Behind a robot cleaner's spinning brush, fine dirt escapes along the floor. A trailing seal has to stop it there and lead it back to the brush.

Datum: the floor, and the vertical plane through the brush's axis.
- It is glued under a plastic guard, to a flat land 160.4 mm long and 3.9 mm wide. The land's front edge is 15 mm behind the axis and 3.8 mm up, and it slopes down to the rear at 15°.
- The guard floats with the brush: here it sinks about 2 mm in use, and rises over carpet and sills.
- The seal must stay on the floor over the brush's full 160 mm and add no drag worth counting.
- The next part behind begins 51 mm behind the axis.
- Grit, hair, damp floors; the robot also reverses.
- Quantity: 60,000 a year.

A flat strip is all the land needs, so the lip is die-cut from natural rubber sheet, with no mould. It is 160 mm long and 12.5 mm wide, with corners of 1 mm.

The width follows from the slope. At 15° a 12.5 mm strip drops 3.2 mm, so its lower edge ends about 0.1 mm above the floor before the guard sinks. About 3.9 mm of it is glued and 8.6 mm is free.

The thickness decides the drag. At 0.5 mm, with rubber of about 2 MPa, the free part has a stiffness of 3 × 2 × 1.67/8.6³ = 0.016 N/mm. The 2 mm of sinking then presses it down with only some 0.03 N. When the robot reverses on a hard floor, the lip has no room to fold over: the sunk guard leaves less than 1 mm between the land's rear edge and the floor, and a doubled lip needs more than 1 mm. It can fold where the guard has risen, as on a sill, and is then pinched when the guard comes down; whether it flips back each time has to be tested.

The part in CadQuery (millimetres):

```python
"""Floor lip, drawn flat: x forward, y along the brush, z up. The origin is in the middle of its underside; the upper face is glued along the front edge (+x)."""

import cadquery as cq

ROLLER_HALF = 80
LIP_W = 12.5
LIP_T = 0.5

lip = (
    cq.Workplane("XY")
    .rect(LIP_W, 2 * ROLLER_HALF)
    .extrude(LIP_T)
    .edges("|Z")
    .fillet(1)
)

result = lip
```
